A toothed-belt pulley turns on a fixed axle between two side plates. On each side something must keep the pulley's bearing in place without braking it.

- Datum: the middle of the axle. The side plates' inner faces are 53 mm to either side, and the axle's end faces lie in the same planes. A screw through each plate clamps it against the axle's end.
- Bearing: 6204, bore 20 mm, its outer face 30 mm from the datum. The inner ring measures 28.6 mm outside and stands still; the outer ring turns.
- The side plates must seat on the axle and not on the bearing.
- Side thrust from the belt: up to 0.2 kN.
- The pulley may float sideways by less than 1 mm.
- Dusty hall, 36 a year.

Between bearing and side plate there are 23 mm to fill. I saw the spacer 22.7 mm long: the 0.3 mm shortfall makes sure that the plate clamps the axle and never squeezes the bearing. Two such gaps let the pulley float by 0.6 mm at most.

The outside diameter is 26 mm, less than the inner ring's 28.6 mm, so the spacer touches only the ring that stands still. The 21 mm bore slides over the 20 mm axle without a fit.

That leaves a 2.5 mm wall with 185 mm² of end face. The belt's 0.2 kN puts about 1 MPa on it, so plain S235 tube serves. The ends are deburred, since a chip would hold the spacer off the bearing, and the piece is zinc plated.

The part in CadQuery (millimetres):

```python
"""Idler spacer, about its own middle, with the axle along z. Against the bearing, that middle lies 41.35 mm from the middle of the axle."""

import cadquery as cq

RAIL_W = 106
PULLEY_W = 60
IDLER_SPACER, IDLER_SPACER_L = (26, 21), (RAIL_W - PULLEY_W) / 2 - 0.3


def round_tube(outside, inside, length):
    return (
        cq.Workplane("XY")
        .workplane(offset=-length / 2)
        .circle(outside / 2)
        .circle(inside / 2)
        .extrude(length)
    )


result = round_tube(*IDLER_SPACER, IDLER_SPACER_L)
```
